- Closes the rear opening of a robot arm's base and carries its cable socket and a removable battery lid. 400 a year.
- Datum: panel centre, Y across, Z up.
- Base: a flat face 112 wide, from Z −76 to +69, with an 84 × 114 opening. M4 threads at (±49, ±54). Foam seals the joint, and steel rings at the screws carry the earth.
- Socket: centred at (23, 0). Its body, 34 × 78, passes through; its flange is 43 × 113, with M4 screws at ±16, ±51.5 from its centre.
- Battery lid: 42 × 130, centred at (−23.5, 0), with M3 screws at ±12, ±60 from its centre. The 30 × 107 set of board and cells behind it must pass through.
- An M4 earth screw is needed on the inside, near the socket's lower end.
- The plug is pushed in and pulled off by hand, in a dusty welding cell.

The panel has to hold screws from both faces and conduct to earth, so I use S235 plate, laser-cut and tapped. At 5 mm an M4 thread has seven turns, and no nuts are needed behind a closed base.

The outline is 110 × 132. That covers the 130 mm battery lid and stays on the base's flat face. The socket window is 36 × 86. The battery window is 32 × 110, which leaves 1 mm beside the board. A 12.5 mm web remains between the two windows and stiffens the middle against the plug's push.

The fixing holes are 4.5 mm. The earth thread is at (28, −50), between the lower socket screws. The plate is painted, with its seat and earth point masked so that current can pass.

The model, in build123d:

```python
"""Connector panel. X here is the datum's Y, and Y is its Z plus 76, as heights count from the base's underside; Z runs outward from the inner face."""

import math
from build123d import *

CLEAR = {3: 3.4, 4: 4.5, 5: 5.5, 6: 6.6, 10: 11}


def polar(r, angle, centre=(0, 0)):
    return centre[0] + r * math.cos(math.radians(angle)), centre[1] + r * math.sin(math.radians(angle))


def corners(a, b, centre=(0, 0)):
    return [(centre[0] + i * a, centre[1] + j * b) for i, j in ((1, -1), (1, 1), (-1, 1), (-1, -1))]


def rounded_box(x0, x1, y0, y1, r):
    return [(x1 - r, y0 + r, r), (x1 - r, y1 - r, r), (x0 + r, y1 - r, r), (x0 + r, y0 + r, r)]


SLIDE = 1.5
PANEL_Z, PANEL_HALF, PANEL_HIGH, PANEL_T = 76, 55, 66, 5  # connector panel
PANEL_SCREWS = corners(49, 54, (0, PANEL_Z))
SOCKET_Y = 23
SOCKET_CUT = (36, 86)
SOCKET_SCREWS = corners(16, 51.5, (SOCKET_Y, PANEL_Z))  # size 16B bulkhead housing: 32 x 103
BATTERY_Y = -23.5
BATTERY_CUT = (32, 110)
BATTERY_LID_SCREWS = corners(12, 60, (BATTERY_Y, PANEL_Z))
EARTH_STUD = (28, 26)
ACROSS = {"X": Plane.YZ, "Y": Plane.ZX, "Z": Plane.XY}  # points across an axis are (y, z), (z, x) and (x, y)


def outline(circles, z=0, axis="Z"):
    """The face inside a list of circles."""
    if len(circles) == 1:
        return ACROSS[axis].offset(z) * Face(Wire.make_circle(circles[0][2], Plane((*circles[0][:2], 0))))
    pairs = list(zip(circles, [*circles[1:], circles[0]]))
    normals = [math.degrees(math.atan2(b[1] - a[1], b[0] - a[0]) - math.acos(max(-1, min(1, round((a[2] - b[2]) / math.dist(a[:2], b[:2]), 12))))) for a, b in pairs]
    edges = []
    for (a, b), before, after in zip(pairs, normals[-1:] + normals, normals):
        sweep = (after - before) % 360 - (360 if a[2] < 0 else 0)
        edges.append(Edge.make_three_point_arc(*(polar(a[2], before + sweep * k / 2, a) for k in range(3))))
        if math.dist(polar(a[2], after, a), polar(b[2], after, b)) > 1e-3:
            edges.append(Edge.make_line(polar(a[2], after, a), polar(b[2], after, b)))
    return ACROSS[axis].offset(z) * Face(Wire(edges))


def on_panel(y, width, height, r=3):
    return rounded_box(y - width / 2, y + width / 2, PANEL_Z - height / 2, PANEL_Z + height / 2, r)


PANEL_EDGE = on_panel(0, 2 * PANEL_HALF, 2 * PANEL_HIGH, 4)
BATTERY_WINDOW = on_panel(BATTERY_Y, *BATTERY_CUT)
circles = PANEL_EDGE
thickness = PANEL_T
holes = [(CLEAR[4], PANEL_SCREWS), (4, [*SOCKET_SCREWS, EARTH_STUD]), (3, BATTERY_LID_SCREWS)]
slots = ()
windows = [on_panel(SOCKET_Y, *SOCKET_CUT), BATTERY_WINDOW]

with BuildPart() as plate:
    with BuildSketch():
        add(outline(circles))
        for d, points in holes:
            with Locations(*points):
                Circle(d / 2, mode=Mode.SUBTRACT)
        if slots:
            with Locations(*slots[0]):
                SlotCenterToCenter(2 * SLIDE, CLEAR[4], rotation=slots[1], mode=Mode.SUBTRACT)
        for window in windows:
            add(outline(window), mode=Mode.SUBTRACT)
    extrude(amount=thickness)

result = plate.part
```
